Design the rod that carries force from an air piston to a tool. Measure from the tool's face, backwards.

- Tool: M3 × 0.5 female, 6 mm of full thread; a 5 mm spanner holds the rod.
- Front cover: never nearer than 3.7 mm. Its bearing is 6 mm H7, and its rubber seal has a lip 5.5 mm across when free. The rod enters tail first.
- Piston: front face at 37.5 mm, 5.3 mm long, with a 4 mm hole and a 60 degree countersink, 5.97 mm wide, in front. An O-ring in its rear 1.3 mm seals on the rod.
- Clamping nut: M4, from 42.8 to 47.3 mm, its first 0.5 mm bored out to 4.5 mm to clear the run-out of the rod's thread, tightened to 1.8 N m (about 2,000 N). Its rear face lands on a stop, which the rod must not touch.
- A magnet for position switches surrounds the nut.
- Loads: 113 N push, 1,400 N end knocks, 500 mm/s; no side load.
- 5,000 a year, in damp shop air.

Stainless 303 turns well, resists damp and, being austenitic, hardly disturbs the magnet's field. The nut puts 2,000 / 8.78 = 228 MPa on the M4 thread, about 300 MPa with the twist of tightening, so the bar is bought cold-drawn with at least 400 MPa proof stress.

The shank is centreless ground to 5.97 mm, for 0.03 mm of play in its bearing. Behind it a 30 degree cone runs down to a 3.97 mm spigot. It opens the seal's lip gently as the rod goes in, then centres the piston. The spigot stays plain for the piston's 5.3 mm, and the thread follows. The rod ends at 47.1 mm, 0.2 mm inside the nut's face, so the nut takes the landing.

At the nose, flats 5 mm apart and 3.5 mm long stay ahead of the cover. The M3 hole is drilled 8 mm deep, leaving room for the tap beyond 6 mm of full thread.

The model, in CadQuery:

```python
"""Piston rod. Ground rod with a tapped nose, spanner flats and a cone for the piston. The tool's face is at z = 0."""

import math
import cadquery as cq

STROKE = 25
PITCH = {3: 0.5, 4: 0.7, 5: 0.8}
TAP_DRILL = {3: 2.5, 4: 3.3, 5: 4.2}
TAP_LEAD = {m: 1.5 * pitch for m, pitch in PITCH.items()}  # the unfinished turns that a bottoming tap of form E leaves beyond the full thread
DRILL_POINT = 140  # carbide drills
BEARING_D = 6  # H7
STOP_DEPTH = 7.5
ROD_D = BEARING_D - 0.03
ROD_OUT, ROD_CHAMFER = 5, 0.5  # retracted
FLATS_AF = 5
FLATS_L = 3.5
TOOL_M, TOOL_SINK_D = 3, 3.4  # M3 x 0.5 for the tool
TOOL_THREAD_DEPTH, TOOL_HOLE_DEPTH = 6, 8  # full thread and drilled hole
TAIL_M, TAIL_L, TAIL_CHAMFER = 4, 9.6, 0.5  # cone, spigot and thread behind the ground shank
SPIGOT_D = TAIL_M - 0.03  # plain for the piston's length
TAIL_CONE_ANGLE = 30  # to the axis: the cone opens the rod seal's lip as the rod goes in, and then seats the piston on 15 mm2
PISTON_L = 5.3
PISTON_AT = STOP_DEPTH + STROKE
SHANK_L = ROD_OUT + PISTON_AT
ROD_L = SHANK_L + TAIL_L


def cone_length(large, small, half_angle):
    """The length of a cone between two diameters."""
    return (large - small) / 2 / math.tan(math.radians(half_angle))


def tapped_hole(thread, thread_depth, depth, sink_d):
    """A countersunk, blind tapped hole that runs down from z = 0. The tap's lead follows the full thread."""
    core, tapped = TAP_DRILL[thread], thread_depth + TAP_LEAD[thread]
    return (
        cq.Workplane("XZ")
        .polyline([
            (0, 0),
            (0, -depth - cone_length(core, 0, DRILL_POINT / 2)),
            (core / 2, -depth),
            (core / 2, -tapped),
            (thread / 2, -tapped),
            (thread / 2, -cone_length(sink_d, thread, 45)),
            (sink_d / 2, 0),
        ])
        .close()
        .revolve(360, (0, 0, 0), (0, 1, 0))
    )


rod = (
    cq.Workplane("XZ")
    .polyline([
        (0, 0),
        (ROD_D / 2 - ROD_CHAMFER, 0),
        (ROD_D / 2, -ROD_CHAMFER),
        (ROD_D / 2, -SHANK_L),
        (SPIGOT_D / 2, -SHANK_L - cone_length(ROD_D, SPIGOT_D, TAIL_CONE_ANGLE)),
        (SPIGOT_D / 2, -SHANK_L - PISTON_L),
        (TAIL_M / 2, -SHANK_L - PISTON_L),
        (TAIL_M / 2, -ROD_L + TAIL_CHAMFER),
        (TAIL_M / 2 - TAIL_CHAMFER, -ROD_L),
        (0, -ROD_L),
    ])
    .close()
    .revolve(360, (0, 0, 0), (0, 1, 0))
)
rod = rod.cut(tapped_hole(TOOL_M, TOOL_THREAD_DEPTH, TOOL_HOLE_DEPTH, TOOL_SINK_D))

flats = (
    cq.Workplane("XY")
    .pushPoints([((FLATS_AF + ROD_D) / 2, 0), (-(FLATS_AF + ROD_D) / 2, 0)])
    .rect(ROD_D, ROD_D)
    .extrude(-FLATS_L)
)

result = rod.cut(flats)
```
